A vacuum blower sits on a plate above the roof of a packing machine, and the links of a moving arm pass under it. Four legs hold the plate up.

- Roof rails: tops 1,325 mm above the floor. The front one is 38.1 mm wide, the rear one 63.5 mm. Both have corners rounded to 5 mm.
- Plate: underside 1,532 mm above the floor, 12.7 mm thick.
- Leg spacing: 245 mm across the machine, 382 mm front to back.
- Load: 50 kg for blower and plate together. When the machine is moved on a pallet truck, allow the same weight again sideways.
- The blower runs for two shifts a day, so joints must not work loose.
- Surroundings: dust, wet cloths.

A year's build takes 100 legs.

Strength is easy here. An even share of the weight is 123 N a leg. Sideways, 123 N on a 207 mm leg held at both ends gives 12.7 N·m, or about 3 MPa in a 38.1 mm square tube with a 3 mm wall.

The section comes from the rail instead. The front rail is 38.1 mm wide, so a square tube of that size stands flush with its sides and can be welded on all sides. The rail's flat is only 28.1 mm wide, though. The leg's front and back walls stand over the rounded corners, with a gap of up to 5 mm, so the welds there must be built up with filler rod. Welds also suit the constant hum of the blower better than screws. A square tube is equally stiff both ways, so its orientation doesn't matter.

Each leg is sawn square from 304 tube, 207 mm long, which is the distance from rail to plate. A stop on the saw keeps the four equal, so the plate lies flat without shims.

The model, in OpenSCAD:

```openscad
// Stand leg, upright along z and centred on the origin; in the machine its foot is 1325 above the floor.

$fn = 96;

TUBE = 38.1;
TUBE_WALL = 3;
TUBE_CORNER = 5;
HEIGHT = 1325;
STAND_TOP = 1532;

module rounded_rectangle(wide, high, r) {
    offset(r = r)
        square([wide - 2 * r, high - 2 * r], center = true);
}

// Rectangular tube along z.
module hollow_section(wide, high, length) {
    linear_extrude(height = length, center = true)
        difference() {
            rounded_rectangle(wide, high, TUBE_CORNER);
            rounded_rectangle(wide - 2 * TUBE_WALL, high - 2 * TUBE_WALL, TUBE_CORNER - TUBE_WALL);
        }
}

hollow_section(TUBE, TUBE, STAND_TOP - HEIGHT);
```
